- Turns a motorcycle's shift shaft and carries a folding toe piece. 5,000 a year; light.
- Datum: shaft axis and shoulder.
- Shaft: DIN 5481 10 x 12, 10 mm long from a 16 mm shoulder; M6 bolt, 18 x 1.6 mm washer.
- Engine cover: 25 mm outboard from 90 mm forward, sloping to 3 mm inboard at 50 mm.
- Toe piece: folds rearward on an upright 5.95 mm pin, 128 mm forward, 43 mm outboard, centred 19.3 mm up. Pocket 14 mm wide, open to the rear and closed by a round arch 16 mm outboard of the pin; its flat floor, at rest 7.5 mm ahead of the pin, reaches 8 mm inboard. Stop it there, and after 85 degrees.
- Spring on the pin: 11.2 mm across, 8.7 mm long; one leg rests 13 mm behind it.
- Loads: 200 N up or down, 32.5 mm outboard and 20 mm ahead of the pin; 200 N inward there; 1.3 kN on either stop.
- Mud and water.

Strength at low mass points to 6061-T6, and 5,000 a year of a curved shape pays for forging dies. The flat shank stands upright against the shifting force. It thickens towards the boss, where the inward push gives about 120 MPa in a plain 20.1 x 8.2 mm section.

The boss is faced to 12 mm. A 1.8 mm recess sinks the washer and leaves a 10.2 mm bore, so the bolt clamps the boss. The bore runs through for the broach.

The head is milled to 13.7 mm, for 0.3 mm of play in the pocket. A 9.5 mm slot for the coil leaves two 2.1 mm ears, reamed together to 6 mm. The slot's floor sweeps outboard towards the rear and seats the spring's leg. The nose has a 7.2 mm radius and clears the pocket floor; only a chin and a heel reach 7.5 mm, as the two stops. Black anodising protects it. The stops and the rims of the pivot hole will bed in under full load.

The model, in FreeCAD:

```python
"""Arm."""

import FreeCAD as App
import Part
from FreeCAD import Vector
from math import atan2, cos, degrees, radians, sin, sqrt, tan

BOSS_D, BOSS_H, BOSS_RIM_R, BLEND_R = 23.6, 12, 3, 3
RECESS_D, RECESS_DEPTH, RECESS_R = 18.4, 1.8, 0.2  # seats the ISO 7093 washer, 18 x 1.6, of the motorcycle's M6 bolt
SPLINE_TEETH, SPLINE_TIP_D, SPLINE_PITCH_D, SPLINE_ROOT_D, SPLINE_ANGLE = 30, 10.4, 11, 12, 60
SPLINE_PLAY = 0.04  # on the width of a gap, before anodising
STEP_Y, STEP_R = 13.5, 1  # where the faced boss ends, and the radius at the foot of that step
DOT_AT, DOT_D = (-6.2, 9), 1.2  # timing dot
EDGE_BREAK, MOUTH_D, MOUTH_ANGLE = 0.3, 12.2, 120  # both ends of the bore are countersunk past the roots of the teeth
SHANK = [
    (2, 0.4, 22.2, 8.5, 8),
    (10, -0.1, 20.4, 8.4, 9.4),
    (20, -2.9, 19.7, 8.6, 9.3),
    (30, -5.6, 18.7, 9.2, 8.9),
    (40, -6.6, 17.8, 11, 8.6),
    (50, -5.8, 17.8, 14.5, 8.4),
    (60, -3.4, 18.8, 19.1, 8.2),
    (70, 0.7, 19.3, 24.1, 8.2),
    (80, 7, 18.6, 28.8, 8.2),
    (90, 13.1, 15.7, 33, 8),
    (100, 17, 13.4, 36.1, 8),
    (110, 18.4, 13, 37.5, 9.2),
    (120, 19.3, 16.4, 38.5, 13.2),  # it flares into the lug, so that the roots of the ears are milled from solid
    (124, 19.3, 16.8, 38.6, 14),
]
CROWN, SHANK_EDGE_R, SHANK_DRAFT = 0.8, 1.8, 7
DRAFT, STOCK = 3, 1
LUG_W, LUG_L, LUG_FRONT, LUG_TOP, LUG_BOTTOM, LUG_R = 17.5, 20, 9, 9, -11.5, 2
PIVOT = Vector(19.3, 128, 43)
PIVOT_D, HEAD_W, HEAD_CHAMFER = 6, 13.7, 0.5  # the chamfer leads the head into the tip
STOP, FOLD = 7.5, 85  # from the pivot to the floor of the tip's pocket, and the angle that it turns from chin to heel
NOSE_R, RELIEF = 7.2, 2.8  # the nose clears that floor, and both flats fall away from it by this angle, so the tip can't wedge
HEEL_L, HEEL_R = 7.6, 1.5  # the heel takes the knock
NECK_Y, NECK_Z, NECK_R, NECK_L = -8.5, -0.6, 3.5, 20
CHIN_L, CHIN_R = 7, 2  # the chin is the rest stop
RUNOUT_Y, RUNOUT_R, WAIST = -11, 6, 0.25  # where the milled sides leave the neck; they dip there to clear the folded tip's arch
SLOT_W, SLOT_DEPTH, SLOT_R = 9.5, 5.6, 25  # its floor sweeps up to the neck, and leaves the coil room under the folded tip
BELLY_SLOPE = 50

X, Z = Vector(1, 0, 0), Vector(0, 0, 1)


def polar(r, angle):
    return Vector(r * cos(radians(angle)), r * sin(radians(angle)), 0)


def shank_section(y, x, width, z, thickness):
    """A crowned bar with round edges, drafted both ways from the parting line."""
    slope = tan(radians(SHANK_DRAFT))
    flank = thickness / 2 - CROWN
    edge = width / 2 - flank * slope
    crown_r = (edge**2 + CROWN**2) / (2 * CROWN)
    crown_centre = thickness / 2 - crown_r

    # the round edge touches both the flank and the crown
    reach = crown_r - SHANK_EDGE_R
    offset = width / 2 - SHANK_EDGE_R / cos(radians(SHANK_DRAFT)) - crown_centre * slope
    rise = (offset * slope + sqrt((1 + slope**2) * reach**2 - offset**2)) / (1 + slope**2)
    run = offset - rise * slope
    lean = degrees(atan2(rise, run))
    centre = Vector(run, crown_centre + rise, 0)
    rounding = [centre + polar(SHANK_EDGE_R, a) for a in (SHANK_DRAFT, (SHANK_DRAFT + lean) / 2, lean)]

    upper = [Vector(width / 2, 0, 0), *rounding, Vector(0, thickness / 2, 0)]
    upper += [Vector(-p.x, p.y, 0) for p in reversed(rounding)]
    lower = [Vector(-p.x, -p.y, 0) for p in upper]
    points = [Vector(x + p.x, y, z + p.y) for p in upper + lower + upper[:1]]
    edges = []
    for i in (0, 8):
        p = points[i : i + 9]
        edges += [
            Part.LineSegment(p[0], p[1]).toShape(),
            Part.Arc(p[1], p[2], p[3]).toShape(),
            Part.Arc(p[3], p[4], p[5]).toShape(),
            Part.Arc(p[5], p[6], p[7]).toShape(),
            Part.LineSegment(p[7], p[8]).toShape(),
        ]
    return Part.Wire(edges)


def lug_outline(z):
    """The lug's outline at a height, drawn in by the draft."""
    radius = 2 * LUG_R - abs(z - SHANK[-1][3]) * tan(radians(DRAFT))
    dx, dy = LUG_W / 2 - 2 * LUG_R, LUG_L / 2 - 2 * LUG_R
    middle = Vector(PIVOT.x, PIVOT.y + LUG_FRONT - LUG_L / 2, z)
    corners = [
        Part.makeCircle(radius, middle + Vector(sx * dx, sy * dy, 0), Z, 90 * i, 90 * i + 90)
        for i, (sx, sy) in enumerate([(1, 1), (-1, 1), (-1, -1), (1, -1)])
    ]
    edges = []
    for corner, after in zip(corners, corners[1:] + corners[:1]):
        edges += [corner, Part.makeLine(corner.Vertexes[-1].Point, after.Vertexes[0].Point)]
    return Part.Wire(edges)


def drafted(lower, upper, radius):
    """A block drafted both ways from an outline on the parting, with round rims."""
    block = lower.fuse(upper)
    heights = [edge.CenterOfMass.z for edge in block.Edges]
    bottom, top = min(heights) + 1e-4, max(heights) - 1e-4
    rims = [edge for edge, height in zip(block.Edges, heights) if height < bottom or height > top]
    return block.makeFillet(radius, rims)


def arm_forging():
    """Boss, shank and lug as they leave the dies."""
    slope = tan(radians(DRAFT))
    parting = SHANK[0][3]
    depth, height = parting + STOCK, BOSS_H + STOCK - parting
    boss = drafted(
        Part.makeCone(BOSS_D / 2 - depth * slope, BOSS_D / 2, depth, Vector(0, 0, -STOCK)),
        # turned so that its seam line is buried in the shank
        Part.makeCone(BOSS_D / 2, BOSS_D / 2 - height * slope, height, Vector(0, 0, parting)).rotated(Vector(), Z, 90),
        BOSS_RIM_R,
    )
    bottom, parting, top = (lug_outline(z) for z in (PIVOT.z + LUG_BOTTOM, SHANK[-1][3], PIVOT.z + LUG_TOP))
    lug = drafted(Part.makeLoft([bottom, parting], True, True), Part.makeLoft([parting, top], True, True), LUG_R)
    shank = Part.makeLoft([shank_section(*row) for row in SHANK], True, False, False, 8)
    forging = shank.fuse(boss)
    # the seam between the boss and the underside of the shank
    seam = min(forging.Edges, key=lambda edge: edge.CenterOfMass.distanceToPoint(Vector(0, 11, 4)))
    return forging.makeFillet(BLEND_R, [seam]).fuse(lug)


def head_outline():
    """The head seen along the pivot: neck, heel, round nose and chin. Only heel and chin reach the pocket's floor.

    These are the ends of its lines, and the middles of the arcs that join each line to the next."""
    heel = polar(NOSE_R, FOLD - RELIEF) + polar(HEEL_L, FOLD - RELIEF + 90)
    nose = polar(NOSE_R / cos(radians(FOLD / 2 - RELIEF)), FOLD / 2)
    chin = polar(NOSE_R, RELIEF) + polar(CHIN_L, RELIEF - 90)
    corners = [
        Vector(-NECK_L, NECK_Z, 0),
        Vector(NECK_Y, NECK_Z, 0),
        heel,
        nose,
        chin,
        chin - polar(STOP, BELLY_SLOPE),
    ]
    points = [corners[0]]
    for before, corner, after, radius in zip(corners, corners[1:], corners[2:], (NECK_R, HEEL_R, NOSE_R, CHIN_R)):
        back, ahead = (before - corner).normalize(), (after - corner).normalize()
        half = back.getAngle(ahead) / 2
        setback = radius / tan(half)
        middle = corner + (back + ahead).normalize() * (radius / sin(half) - radius)
        points += [corner + back * setback, middle, corner + ahead * setback]
    points.append(corners[-1])
    return points


def ear_outline():
    """The head's outline without the neck."""
    return head_outline()[3:]


def across_pivot(x, points):
    """Points seen along the pivot, set in the plane at x."""
    return [Vector(x, PIVOT.y + p.x, PIVOT.z + p.y) for p in points]


def trace(x, points):
    """Lines and tangent arcs by turns."""
    points = across_pivot(x, points)
    edges = [Part.LineSegment(points[0], points[1]).toShape()]
    for start, middle, arc_end, line_end in zip(points[1::3], points[2::3], points[3::3], points[4::3]):
        edges += [Part.Arc(start, middle, arc_end).toShape(), Part.LineSegment(arc_end, line_end).toShape()]
    return edges


def spline_outline():
    """Corners of the serration; the bore cuts the teeth back to lands."""
    pitch = 360 / SPLINE_TEETH
    middle = polar(SPLINE_PITCH_D / 2, pitch / 4) + Vector(0, SPLINE_PLAY / 2, 0)  # of a flank
    slope = tan(radians(SPLINE_ANGLE - pitch) / 2)
    root, crest = ((r, middle.y + (middle.x - r) * slope) for r in (SPLINE_ROOT_D / 2, SPLINE_TIP_D / 2 - 0.1))
    gap = [(crest[0], -crest[1]), (root[0], -root[1]), root, crest]
    return [polar(x, i * pitch) + polar(y, i * pitch + 90) for i in range(SPLINE_TEETH) for x, y in gap]


def round_ended(start, end, side, depth):
    """A slot between two centres; side reaches from its centre line to its edge."""
    along = (end - start).normalize() * side.Length
    edges = [
        Part.LineSegment(start + side, end + side).toShape(),
        Part.Arc(end + side, end + along, end - side).toShape(),
        Part.LineSegment(end - side, start - side).toShape(),
        Part.Arc(start - side, start - along, start + side).toShape(),
    ]
    return Part.Face(Part.Wire(edges)).extrude(depth)


r, bore, floor = RECESS_D / 2, SPLINE_TIP_D / 2, BOSS_H - RECESS_DEPTH
mouth, sink = MOUTH_D / 2, (MOUTH_D - SPLINE_TIP_D) / 2 / tan(radians(MOUTH_ANGLE / 2))

arm = arm_forging()

# both faces of the boss
below = Part.makeBox(2 * BOSS_D, 2 * BOSS_D, 2 * STOCK, Vector(-BOSS_D, -BOSS_D, -2 * STOCK))
above = Part.makeBox(2 * BOSS_D, 2 * BOSS_D, BOSS_H, Vector(-BOSS_D, STEP_Y - 2 * BOSS_D, BOSS_H))
above = above.makeFillet(STEP_R, [edge for edge in above.Edges if edge.BoundBox.XLength > BOSS_D])
arm = arm.cut(below).cut(above)

# recess, bore, spline and timing dot
inner = Part.makePolygon(
    [
        Vector(0, 0, 0),
        Vector(mouth, 0, 0),
        Vector(bore, 0, sink),
        Vector(bore, 0, floor - sink),
        Vector(mouth, 0, floor),
        Vector(r - RECESS_R, 0, floor),
    ]
)
corner = Part.Arc(
    Vector(r - RECESS_R, 0, floor),
    Vector(r - RECESS_R + RECESS_R * sin(radians(45)), 0, floor + RECESS_R - RECESS_R * cos(radians(45))),
    Vector(r, 0, floor + RECESS_R),
).toShape()
outer = Part.makePolygon(
    [
        Vector(r, 0, floor + RECESS_R),
        Vector(r, 0, BOSS_H - EDGE_BREAK),
        Vector(r + EDGE_BREAK, 0, BOSS_H),
        Vector(0, 0, BOSS_H),
        Vector(0, 0, 0),
    ]
)
recess = Part.Face(Part.Wire(inner.Edges + [corner] + outer.Edges)).revolve(Vector(), Z, 360)
teeth = spline_outline()
spline = Part.Face(Part.makePolygon(teeth + teeth[:1])).extrude(Vector(0, 0, BOSS_H))
dot = Part.makeCone(0, DOT_D / 2, DOT_D / 2, Vector(*DOT_AT, BOSS_H - DOT_D / 2))
arm = arm.cut(recess).cut(spline).cut(dot)

# sides of the head
runout = PIVOT + Vector(HEAD_W / 2 + RUNOUT_R, RUNOUT_Y, -LUG_L)
side_cut = round_ended(runout, runout + Vector(0, NECK_L, 0), Vector(RUNOUT_R, 0, 0), Vector(0, 0, 2 * LUG_L))
dip = Part.makeCylinder(RUNOUT_R, 2 * LUG_L, runout - Vector(WAIST, 0, 0))
for cutter in (side_cut, dip):
    arm = arm.cut(cutter).cut(cutter.mirror(PIVOT, X))

# outline of the head and pivot hole
head = head_outline()
surround = [head[-1], Vector(LUG_L, -LUG_L, 0), Vector(LUG_L, LUG_L, 0), Vector(-NECK_L, LUG_L, 0), head[0]]
left = PIVOT.x - LUG_W
around = Part.Wire(trace(left, head) + Part.makePolygon(across_pivot(left, surround)).Edges)
around = Part.Face(around).extrude(Vector(2 * LUG_W, 0, 0))
pivot_hole = Part.makeCylinder(PIVOT_D / 2, 2 * LUG_W, Vector(left, PIVOT.y, PIVOT.z), X)
arm = arm.cut(around).cut(pivot_hole)

# chamfers round both ears
for side in (-1, 1):
    ear = trace(PIVOT.x + side * HEAD_W / 2, ear_outline())
    start = ear[0].valueAt(ear[0].FirstParameter)
    inward = ear[0].tangentAt(ear[0].FirstParameter).cross(X)
    along = (X + inward * side).normalize() * (1.5 * HEAD_CHAMFER)
    across = (inward - X * side).normalize() * (HEAD_CHAMFER * sqrt(2) / 2)
    profile = Part.makePolygon(
        [
            start - along - across,
            start + along - across,
            start + along + across,
            start - along + across,
            start - along - across,
        ]
    )
    chamfer = Part.Wire(ear).makePipeShell([profile], True, False)
    arm = arm.cut(chamfer)

# slot for the spring
start = PIVOT + Vector(-SLOT_W / 2, 0, SLOT_R - SLOT_DEPTH)
slot = round_ended(start, start + Vector(0, 2 * STOP, 0), Vector(0, 0, SLOT_R), Vector(SLOT_W, 0, 0))
arm = arm.cut(slot)

result = arm
Part.show(result)
```
